Inside a robot joint, this part holds a motor stator (68 mm across, core 5 to 23 mm behind the case's front face, coil heads to 26 mm), a 37 x 7 mm rear bearing that starts at 27 mm, and a 62 mm brake seated at 36 mm, whose pilot enters the bearing's seat and whose three M2.5 screws lie on a 46 mm circle from 0°. It is clamped in a 90 mm housing bore against a ring 3 mm behind that face, by twelve M3 screws on an 84 mm circle from 15° with a 3 mm dowel at 180°, and must pass the ring's 76 mm opening with the stator's leads, which leave at 200° and 260°, just behind the core. A heat conductor is screwed to the rear at 34.25 mm radius, at 222° and 298°; motor torque peaks at 1.42 N m, and 1,500 cases are needed a year.

Stator and bearing must share one axis, or the rotor runs off centre in its air gap. Turning produces both seats and the mounting rim true to each other. I choose 6061 because it also carries heat from the coils and the rear conductor to the housing.

The rim is 3 mm thick and 89.97 mm across, a close fit in the housing. Behind it the body is 74 mm, which passes the ring with 1 mm all round and leaves a 3 mm wall over the stator. The stator is glued in against a small shoulder. Its glued area is 3,845 mm², so peak torque shears the glue at only 0.01 MPa.

The floor starts 1 mm behind the coil heads. It is 9 mm thick, enough for the whole bearing, the brake's pilot and the threads. Two 8 mm slots, open to the rear, let the leads lie within the outline while the case slides through the ring.

The model, in build123d:

```python
"""Large motor case. z runs to the rear, and the case's front face lies at z = 30, not at 0."""

import math
from types import SimpleNamespace
from build123d import *

DOWEL_D = 3
FIT = 0.03
GLUE_GAP = 0.06
LEAD_IN = 0.5
LARGE = SimpleNamespace(
    name="Large", port_z=62, port_x=61, port_d=95, blend=8, land_d=93, spigot_d=82, seam_screws=24,
    barrel=[(48, 0), (49.6, 25), (50, 52), (49.3, 100), (48.2, 142)], room_r=45.5, top=142, slant_z=94, slant=27.5, insert=36, post=28,
    # size 20 hat gear, 68 mm frameless motor and 62 mm brake
    gear_d=90, gear_pcd=84, gear_screws=12, gear_screw=35, gear_z=6, seat_z=27, spline_d=70, spline_pcd=62, spline_screws=16, pitch_d=50.8, tooth=9, cam_d=35.56,
    relief=0, gear_ring=(69, 1.5), spline_ring=(54, 1), case_d=74, stator_d=68, rotor_d=42, stack=18, stack_end=53, brake_d=62)
PLATE = 3
CASE_FLOOR = 57
CASE_END = 66
BEARING_D = 37
LEAD_SLOT = 8
LEAD_SLOT_AT = 0.2
MOTOR_LEADS_AT = 260
SENSOR_LEADS_AT = 200
POST_PCD = 46
BRIDGE_R = 34.25
BRIDGE_FEET_AT = (222, 298)
BRIDGE_THREAD = 6
PITCH = {2: 0.4, 2.5: 0.45, 3: 0.5, 4: 0.7, 5: 0.8, 6: 1, 8: 1.25}
CLEARANCE = {2: 2.4, 2.5: 2.9, 3: 3.4, 4: 4.5, 6: 6.6, 8: 9}


def polar(r, angle, z=0):
    return Vector(r * math.cos(math.radians(angle)), r * math.sin(math.radians(angle)), z)


def spaced(count, start=None):
    """Even angles, half a step off +x unless the first is given."""
    return [(180 / count if start is None else start) + k * 360 / count for k in range(count)]


def bolt_circle(d, count, start=None):
    return [tuple(polar(d / 2, a))[:2] for a in spaced(count, start)]


def chamfered(corners):
    """Corners (r, z), or (r, z, chamfer), as plain points."""
    points = []
    for k, (r, z, *size) in enumerate(corners):
        if not size:
            points.append((r, z))
            continue
        for other in (corners[k - 1], corners[(k + 1) % len(corners)]):
            far = math.dist((r, z), other[:2])
            points.append((r + (other[0] - r) * size[0] / far, z + (other[1] - z) * size[0] / far))
    return points


def turn(corners, mode=Mode.ADD, at=Location()):
    """Revolves a half section (r, z) about the z axis of at."""
    section = Face(Wire.make_polygon([(r, 0, z) for r, z in chamfered(corners)]))
    add(Solid.revolve(section, 360, Axis.Z).moved(at), mode=mode)


def rod(d, z0, z1):
    return Solid.make_cylinder(d / 2, abs(z1 - z0), Plane.XY.offset(min(z0, z1)))


def mouths(places, z, down=True):
    """The mouths of holes in a level face; a hole runs along its mouth's -z."""
    return [Location((x, y, z), (0 if down else 180, 0, 0)) for x, y in places]


def drill(where, d, depth, above=1):
    add([rod(d, -depth, above).moved(mouth) for mouth in where], mode=Mode.SUBTRACT)


def tap_drill(size, depth):
    """Diameter and depth of the hole under a thread."""
    return size - PITCH[size], depth + 3 * PITCH[size]


def tap(where, size, depth):
    drill(where, size, depth)
    drill(where, *tap_drill(size, depth))


def one(builder):
    return builder.part.solid()


def shoulder_z(m):
    return m.seat_z + 2 * PLATE


def stack_dowel(m):
    return [(-m.gear_pcd / 2, 0)]


BRAKE_SCREWS, BRIDGE_SCREWS = bolt_circle(POST_PCD, 3, 0), [tuple(polar(BRIDGE_R, angle))[:2] for angle in BRIDGE_FEET_AT]


def motor_case_section(m):
    front, rim, seat = m.seat_z + PLATE, (m.gear_d - FIT) / 2, (m.stator_d + GLUE_GAP) / 2
    bore, step = (BEARING_D + FIT) / 2, m.stator_d / 2 - 0.6
    return [(seat, front, LEAD_IN), (rim, front, 0.3), (rim, shoulder_z(m), LEAD_IN), (m.case_d / 2, shoulder_z(m)), (m.case_d / 2, CASE_END, 0.8), (bore, CASE_END, 0.3),
            (bore, CASE_FLOOR, 0.3), (step, CASE_FLOOR), (step, m.stack_end), (seat, m.stack_end)]


def lead_slot(m, angle):
    """The centres of a slot's ends. It is open to the back, so the stator's leads lie in it while the case slides through the housing's ring."""
    return [tuple(polar(r, angle))[:2] for r in (m.case_d / 2 + LEAD_SLOT, m.stator_d / 2 + 1.5)]


m = LARGE

with BuildPart() as case:
    turn(motor_case_section(m))
    drill(mouths(bolt_circle(m.gear_pcd, m.gear_screws), shoulder_z(m)), CLEARANCE[3], PLATE, 0)
    drill(mouths(stack_dowel(m), shoulder_z(m)), DOWEL_D + 0.1, PLATE, 0)
    drill(mouths(BRAKE_SCREWS, CASE_END), 2.5, CASE_END - CASE_FLOOR)
    if m is LARGE:
        tap(mouths(BRIDGE_SCREWS, CASE_END), 3, BRIDGE_THREAD)
    with BuildSketch(Plane.XY.offset(m.stack_end + LEAD_SLOT_AT)):
        for angle in (MOTOR_LEADS_AT, SENSOR_LEADS_AT):
            SlotArc(Edge.make_line(*lead_slot(m, angle)), LEAD_SLOT)
    extrude(amount=CASE_END - m.stack_end, mode=Mode.SUBTRACT)

result = one(case)
```
